A swivelling rope yoke turns on a 20 mm pin in a flanged, PTFE-lined steel bush. The bush is 23 outside and 21.5 long, including a 1.5 flange that lies on top of a steel plate. That plate is only 8 thick and 118 × 176 in size, so most of the bush hangs free below it. Design the piece that supports the rest.

It is fixed under the plate, coaxial with the bush, which is pressed in 0.04 tight. A circlip on the pin runs just below the bush's end, so nothing may stand lower than that.

The rope pushes the yoke sideways with up to 2.8 kN, 32 above the plate's underside. The yoke swings slowly. Below, there are screw heads 17 under the plate, and a screw end stands 40 from the pin's axis. 200 a year, indoors.

With the plate alone, the bush would be held over 9.5 mm and the offset load would press its edge with about 270 MPa. That is more than such a lining stands. Held over its whole 21.5 mm, the peak falls to about 67 MPa.

So I add a plain ring under the plate, 12 high, which ends level with the bush. A plate 20 thick all over would do the same but weigh about 2 kg more.

The ring is S235, so that it can be welded to the plate, and it is turned from bar. The bore is 22.96, the press seat for the 23 bush. That is its size after welding: the weld can pull a finished bore out of round and out of line with the plate's hole by more than the 0.04 of the fit. So ring and plate are both left at 22, welded, and then bored to 22.96 in one setting. The outside is 36, which gives a 6.5 mm wall behind the press fit and stays well clear of the screw end. Its edges are left square.

The model, in build123d:

```python
"""Guide boss. Z = 0 is its lower end, level with the bush's; the plate's underside is at z = 12."""

from build123d import *

PRESS_FIT = 0.02
PIVOT_BUSH = (20, 23)
GUIDE_BOSS = (36, 12)


def outline(points, radius=0, plane=Plane.XY):
    """A closed sketch; a point with a third number is reached by an arc of that radius."""
    with BuildSketch(plane) as sketch:
        with BuildLine():
            for a, b in zip(points, points[1:] + points[:1]):
                RadiusArc(a[:2], b[:2], b[2]) if len(b) > 2 else Line(a[:2], b[:2])
        make_face()
        if radius:
            fillet(sketch.vertices(), radius)
    return sketch.sketch


def half_section(points, edge=0.5):
    """The (radius, height) section of a turned piece, drawn anticlockwise, with its square outside corners chamfered."""
    corners = []
    for a, b, c in zip(points[-1:] + points, points, points[1:] + points[:1]):
        come, go = Vector(b[:2]) - Vector(a[:2]), Vector(c[:2]) - Vector(b[:2])
        if edge and b[0] and len(b) == len(c) == 2 and come.normalized().cross(go.normalized()).Z > 0.9 and min(come.length, go.length) > 2.2 * edge:
            corners += [tuple(Vector(b) + way.normalized() * edge)[:2] for way in (-come, go)]
        else:
            corners.append(b)
    return outline(corners, plane=Plane.XZ)


def ring_section(bore, outside, height, edge=0.5, foot=0):
    return half_section([(bore / 2, foot), (outside / 2, foot), (outside / 2, foot + height), (bore / 2, foot + height)], edge)


BUSH_SEAT = PIVOT_BUSH[1] - 2 * PRESS_FIT

with BuildPart() as boss:
    revolve(ring_section(BUSH_SEAT, *GUIDE_BOSS, 0), Axis.Z)

result = boss.part
```
